- The wall of a rock hammer's case that faces the machine, between two side plates 300 mm apart.
- Datum: the case's lower edge and the tool's axis. The wall is 1,155 mm high.
- The hammer body needs the inner face at 120 mm from the axis up to 380 mm height. Above 545 mm a valve chest needs 200 mm.
- Two oil ports at 775 mm height, ±60 mm from the middle, take DN25 hoses. An accumulator at about 1,005 mm height must be reachable.
- Two 16 mm retaining pins, at 160 mm height and ±70 mm, are driven out through this wall.
- A 120 mm square guide pad presses on it at 335 mm height: 20 kN when raking rock, up to 110 kN if the tool is used as a lever.
- 40 a year.

The hammer is slim below and deep above, so the wall has to step out by 85 mm. I bend one 15 mm S355 plate twice, by about 36° each time, instead of welding three. That removes two cross seams from a case that is shaken all day. The inside bend radius is 50 mm, over three times the thickness.

All openings are laser cut. A window 190 mm high and 180 mm wide serves the oil ports, and one of 170 x 150 mm the accumulator. Their corners have a 30 mm radius against cracks. Two slots, 30 mm wide and 70 mm high, let the retaining pins out.

Behind the guide pad the plate spans 300 mm between the sides. With both edges welded, raking with 20 kN bends a strip about 240 mm high with 0.71 kNm at the welds, or about 79 MPa. Levering with 110 kN gives about 430 MPa there, a fifth over the yield of 355 MPa, so the wall can stay bent and its welds can crack. So the wall as drawn misses the need for 110 kN. It must be 20 mm thick, with the extra 5 mm on the outside, and its edges must be bevelled and welded through to the side plates. Levering then gives about 244 MPa, against a yield of 345 MPa at that thickness, and the arm's end gains only about 11 kg. Until that is done, levering has to be forbidden. If it happens all the same, the wall and these welds must be checked before the hammer works on.

CAD program (CadQuery, mm):

```python
"""Case front. Y is height, with the case's lower edge at -1395; X points to the machine, with the tool's axis at -165; Z runs across the wall."""

import math
import cadquery as cq

JOINT_Y = -215
JOINT_T = 25
CASE_IN = 150
CASE_WALL_T = 15
CASE_TOP = JOINT_Y - JOINT_T
CASE_BOTTOM = -1395
CASE_FRONT = [(-30, CASE_BOTTOM), (-30, -995, 50), (55, -880, 65), (55, CASE_TOP)]
CASE_WINDOWS = [(-375, 170, 150), (-640, 190, 180)]  # height, length, width
RETAINER_Y = -1235
STOP_PIN_AT = 70
STOP_PIN_SLOT = (70, 30)

(low_x, _), (_, bend_low, r_low), (_, bend_high, r_high), (high_x, _) = CASE_FRONT
rise = CASE_WALL_T * math.tan(math.atan2(high_x - low_x, bend_high - bend_low) / 2)

# x, y and radius of each bend, on both faces of the wall
bends = [
    (low_x, bend_low, r_low),
    (high_x, bend_high, r_high),
    (high_x - CASE_WALL_T, bend_high + rise, r_high - CASE_WALL_T),
    (low_x - CASE_WALL_T, bend_low + rise, r_low + CASE_WALL_T),
]

front = (
    cq.Workplane("XY")
    .polyline([
        (low_x, CASE_BOTTOM),
        *[bend[:2] for bend in bends[:2]],
        (high_x, CASE_TOP),
        (high_x - CASE_WALL_T, CASE_TOP),
        *[bend[:2] for bend in bends[2:]],
        (low_x - CASE_WALL_T, CASE_BOTTOM),
    ])
    .close()
    .extrude(CASE_IN, both=True)
)
for x, y, radius in bends:
    front = front.edges("|Z").edges(cq.selectors.NearestToPointSelector((x, y, 0))).fillet(radius)

for y, length, width in CASE_WINDOWS:
    window = (
        cq.Workplane("YZ", origin=(high_x, y, 0))
        .rect(length, width)
        .extrude(-CASE_WALL_T)
        .edges("|X")
        .fillet(2 * CASE_WALL_T)
    )
    front = front.cut(window)

slots = (
    cq.Workplane("YZ", origin=(low_x, 0, 0))
    .pushPoints([(RETAINER_Y, -STOP_PIN_AT), (RETAINER_Y, STOP_PIN_AT)])
    .slot2D(*STOP_PIN_SLOT)
    .extrude(-CASE_WALL_T)
)
front = front.cut(slots)

result = front
```
